A model sailboat's hull needs a section 140 mm long between its keel section and its bow. Sizes run from its aft face, with heights from the deck's datum. The aft section is 128 mm wide at the gunwale, 104 at the chine (62 down) and 82 deep. The forward one is 94 wide, 73 at the chine (69 down) and 85 deep. The keel section's spigot enters 5 mm from behind, 1.35 mm inside the outer surface. The bow has a 1.2 mm skin and a 1.6 mm upright web on the centreline, which starts right at the joint. A sheet eye on the centreline, 32 mm forward, needs a 2 × 4 mm slot with flat seats for a 10 mm washer above and a 12 mm disk below. The sheet pulls on it with up to 30 N. The piece lives in water and spray, and 60 are needed a year.

The piece is mostly skin: it has to be tight, light and fair with its neighbours. I print it in PLA with a 1.2 mm wall, standing on its aft end with the spigot up. The sides then rise almost upright and need no support.

The front steps inward to a spigot 5 mm long. It has 0.15 mm of glue gap and tapers by 0.5 mm, so it finds its way into the bow. The bow's web would foul it, so the spigot is notched 2.2 mm wide at top and bottom. The web drops into the notches and lines up the two sections.

The deck is too thin and too sloped for the sheet eye's 30 N. A round pad thickens it to 2.2 mm there, with a level seat on each face, so washer and disk clamp flat and their glue covers the whole seat.

CAD program (CadQuery, mm):

```python
"""Hull foredeck. x runs forward from the boat's transom, so the aft face lies at x = 370; z runs up from the deck's datum."""

import cadquery as cq

WALL, TRANSOM_WALL, WEB = 1.2, 1.6, 1.6
GLUE, PLAY = 0.15, 0.3  # gap a side in glued seats and in sliding fits
SEAMS = (0, 185, 370, 510, 680, 695)  # stern, middle, foredeck, bow, nose cap
LIP, LIP_LEAD = 5, 0.5  # spigot at each seam and its taper
LINES = (  # x, half beam, ridge, deck edge, gunwale bevel, chine half beam, chine, keel
    (0, 80, 0, 0, 2.5, 71, -33, -44),
    (90, 82, 0, 0, 2.5, 72, -45, -60),
    (185, 80, 0, 0, 3, 68, -51, -68),
    (280, 73, 0, -1, 3.5, 61, -56, -76),
    (370, 64, 0, -2, 4, 52, -62, -82),
    (450, 55, 0, -3.5, 4.5, 43, -67, -85),
    (530, 44, -1, -5.5, 5, 34, -70, -85),
    (600, 29, -5.5, -9, 4.5, 22, -72, -83),
    (650, 15, -10, -12, 3, 11, -73, -80),
    (680, 6.5, -12.5, -13.5, 2.2, 5, -73, -77),
    (695, 2.5, -14, -14.4, 1, 2.2, -73, -75),
)
KEEL_FLAT = 3
EYES = ((290, 36), (402, 0))  # sheet eyes
PAD_TOP = 0.05
PAD_T = 2.2
ANCHOR_D = 12
WASHER_D = 10
EYE_SLOT = (2, 4)


def faired(rows, x):
    """The row at x, on smooth curves through the rows that never overshoot them."""
    rates = [[(v - u) / (b[0] - a[0]) for u, v in zip(a, b)] for a, b in zip(rows, rows[1:])]
    slopes = [rates[0], *([2 * p * q / (p + q) if p * q > 0 else 0 for p, q in zip(a, b)] for a, b in zip(rates, rates[1:])), rates[-1]]
    k = min(max(sum(row[0] <= x for row in rows) - 1, 0), len(rows) - 2)
    h = rows[k + 1][0] - rows[k][0]
    t = (x - rows[k][0]) / h
    return [(1 + 2 * t) * (1 - t) ** 2 * a + t * (1 - t) ** 2 * h * p + t * t * (3 - 2 * t) * b + t * t * (t - 1) * h * q for a, b, p, q in zip(rows[k], rows[k + 1], slopes[k], slopes[k + 1])]


def station(x, inset=0.0):
    """The hull's section at x: ridge, deck edge, gunwale, chine and keel flat."""
    _, beam, ridge, edge, bevel, chine_beam, chine, keel = faired(LINES, x)
    side = [(beam - bevel, edge), (beam, edge - bevel), (chine_beam, chine), (KEEL_FLAT / 2, keel)]
    corners = [cq.Vector(x, y, z) for y, z in [(0, ridge), *side, *((-y, z) for y, z in side[::-1])]]
    inward = [(b - a).normalized().cross(cq.Vector(1, 0, 0)) for a, b in zip(corners, corners[1:] + corners[:1])]
    points = [p + (m + n) * (inset / (1 + m.dot(n))) for p, m, n in zip(corners, inward[-1:] + inward, inward)]
    return cq.Wire.makePolygon(points, close=True)


def hull_body(aft, fore, inset=0.0):
    return cq.Solid.makeLoft([station(aft + (fore - aft) * k / 6, inset) for k in range(7)])


def hull_shell(k):
    """The skin of one section, with the spigot that enters the next."""
    aft, fore = SEAMS[k], SEAMS[k + 1]
    spigot = WALL + GLUE
    lip = cq.Solid.makeLoft([station(fore, spigot), station(fore + LIP, spigot + LIP_LEAD)], True)
    lip_bore = cq.Solid.makeLoft(
        [station(fore - 4, WALL), station(fore - 1, spigot + WALL), station(fore + LIP, spigot + WALL + LIP_LEAD)],
        True,
    )
    return (
        cq.Workplane(obj=hull_body(aft, fore))
        .union(cq.Workplane(obj=lip))
        .cut(cq.Workplane(obj=hull_body(aft if k else TRANSOM_WALL, fore - 4, WALL)))
        .cut(cq.Workplane(obj=lip_bore))
    )


def eye_pad(x, y):
    """Flat seats in the deck for an anchor's disk and washer."""
    return (
        cq.Workplane("XZ")
        .polyline([(0, 0), (WASHER_D / 2 + 0.5, 0), (ANCHOR_D / 2 + 2, -0.9), (ANCHOR_D / 2 + 0.5, -PAD_T), (0, -PAD_T)])
        .close()
        .revolve(360, (0, 0, 0), (0, 1, 0))
        .translate((x, y, PAD_TOP))
    )


foredeck = hull_shell(2).union(eye_pad(*EYES[1]))
# the bow's web keys into the spigot
foredeck = foredeck.cut(
    cq.Workplane("XY", origin=(SEAMS[3], 0, -90)).box(LIP, WEB + 2 * PLAY, 90, centered=(False, True, False))
)
foredeck = foredeck.cut(cq.Workplane("XY", origin=(*EYES[1], 0)).box(*EYE_SLOT, 8))

result = foredeck
```
